A small magnet piston needs a lower end stop. It sits in a steel lid, on a flat seat that we take as zero. Above the seat is a groove 20.8 mm across and 1.1 mm high; the only way in is from above, through a 20.05 mm bore. Inside the seat is a well 16.6 mm across.

The piston's rim, from 16.6 to 19.5 mm across, must come to rest 1 mm above the seat, on 77 mm² of contact. Its magnets, 16 mm across, pass through the stop and then hang 0.4 mm above a thin floor they must never hit. The standing load is 240 N, and each landing brings 24 mJ, about a million times a year. Some oil and grease get in. It should stay put without glue. We build 1,000 a year.

The stop has to absorb a blow yet give less than 0.4 mm, so I choose a hard TPU, 95 Shore A, and a plain flat ring 1 mm thick.

With a modulus of about 50 MPa, 240 N on 77 mm² squashes it by 3.1/50 × 1 = 0.06 mm. Its stiffness is then about 3,850 N/mm, and 24 mJ alone gives √(2 × 24/3,850) = 0.11 mm. Both together stay near 0.2 mm. Life at a million landings a year has to be tested.

The outside is 20.7 mm: 0.1 mm smaller than the groove, but 0.65 mm larger than the bore above. The ring is bent to go in and then can't come out by itself. The 16.6 mm hole follows the well and clears the magnets by 0.3 mm all round. The simple section suits a two-plate mould parted at the underside.

CAD program (CadQuery, mm):

```python
"""Buffer. Lower stop: a flat ring of hard polyurethane, sprung into the groove over the lid's seat."""

import cadquery as cq

buffer_d, buffer_t = 20.7, 1
well_d = 16.6

result = cq.Workplane("XY").circle(buffer_d / 2).circle(well_d / 2).extrude(buffer_t)
```
